An upright aluminium tube, 136 mm outside and 124 mm inside, covers the top of a robot joint on a cafe counter and needs its upper end closed. The joint's own cap reaches to less than 3 mm below the tube's end, so nothing may stand down into the tube. Guests see the top from close by, staff wipe it, and a hand may lean on it. Up to 4,000 are needed a year.

With less than 3 mm free below, a plug with a spigot has no room, so the lid is a flat disc that lies on the tube's end. It is 136 mm across, flush with the outside, and welded round the edge. Being of the same 6061-T6 as the tube, it welds well and looks the same.

The disc is 3 mm thick. Its upper edge is rounded to 1.5 mm, for hands and cloths. The lower half of the edge stays straight and carries on the tube's outside. That leaves no corner to fill: the weld is melted into both edges along the seam, with filler rod, and what stands proud is dressed flush with the tube.

The blank is laser cut from sheet and welded on with its edge still square. The rounding is milled once the weld is dressed: the bead spreads past the 1.5 mm of straight edge, and would melt a rounding made before.

The model, in build123d:

```python
"""Hood lid."""

from build123d import *

HOOD_D = 136
LID_T = 3
LID_ROUND = 1.5


def half_section(points):
    """The (radius, z) outline of a turned shape; a third number rounds that corner."""
    with BuildSketch(Plane.XZ) as section:
        with BuildLine():
            Polyline(*[point[:2] for point in points], close=True)
        make_face()
        for r, z, corner in [point for point in points if len(point) == 3]:
            fillet(section.vertices().sort_by_distance((r, z))[0], corner)
    return section.sketch


points = [(0, 0), (HOOD_D / 2, 0), (HOOD_D / 2, LID_T, LID_ROUND), (0, LID_T)]

with BuildPart() as piece:
    revolve(half_section(points), Axis.Z)

result = piece.part
```
